A 31 kg battery, 260 mm wide and 180 high, slides lengthwise into a carrier and lies there by its own weight; two of these pieces, 80 a year, keep it from jumping up when the carrier jolts, with about 50 N on each. Measured from the face on which the piece stands, the battery's top is at 199 mm, and it must slide in and out without anything being undone. Upright side guides, whose outer faces are 266 mm apart, stand between it and the piece, and M5 threads lie below, 150 mm either side of the battery's centre line.

Since the battery must slide freely, the strap is a fixed hoop that it passes under, and not a clamp. Inside it is 200 high and 268 wide, which leaves 1 mm over the battery and 1 mm beside each guide.

I cut a strip 40 wide from 2 mm galvanised sheet and bend it four times to a hat. The feet are bent first, while the strip is still flat enough to handle in the brake. Galvanised sheet needs no paint.

Spread over the top's 268 mm, 50 N give 1.7 N m, and over 40 × 2²/6 that is 63 MPa, so no rib is needed. Each foot turns outward with one 5.5 mm hole, where a driver can come straight down beside the hoop.

CAD program (CadQuery, mm):

```python
"""Battery strap. A hoop that keeps the battery down."""

import cadquery as cq

SKIRT = 30
PLATE_T = 5
FLOOR_TOP = SKIRT + PLATE_T
BATTERY_W = 260
BATTERY_H = 180
BATTERY_PLAY = 1
BATTERY_Z = 58
TRAY_T = 2
STRAP_W = 40
STRAP_SCREW_Y = 150
CLEAR = {3: 3.4, 4: 4.5, 5: 5.5, 6: 6.6, 8: 9, 10: 11, 12: 13.5}


def hat_line(half, height, foot):
    """The inside of a top-hat section."""
    return [(-foot, 0), (-half, 0), (-half, height), (half, height), (half, 0), (foot, 0)]


height = BATTERY_Z + BATTERY_H + BATTERY_PLAY - FLOOR_TOP - 2 * TRAY_T
half = BATTERY_W / 2 + 2 * BATTERY_PLAY + TRAY_T
foot = STRAP_SCREW_Y + 10
inside = hat_line(half, height, foot)
outside = [(y, z + TRAY_T) for y, z in hat_line(half + TRAY_T, height, foot)]

# The bends have an inner radius of one thickness
strap = (
    cq.Workplane("YZ")
    .polyline(inside + outside[::-1])
    .close()
    .extrude(STRAP_W / 2, both=True)
    .edges("|X and (not (<Z or >Z or <Y or >Y))")
    .fillet(TRAY_T)
    .edges("|X and (<Z or >Z) and (not (<Y or >Y))")
    .fillet(2 * TRAY_T)
)

screw_holes = (
    cq.Workplane("XY")
    .pushPoints([(0, -STRAP_SCREW_Y), (0, STRAP_SCREW_Y)])
    .circle(CLEAR[5] / 2)
    .extrude(TRAY_T)
)

result = strap.cut(screw_holes)
```
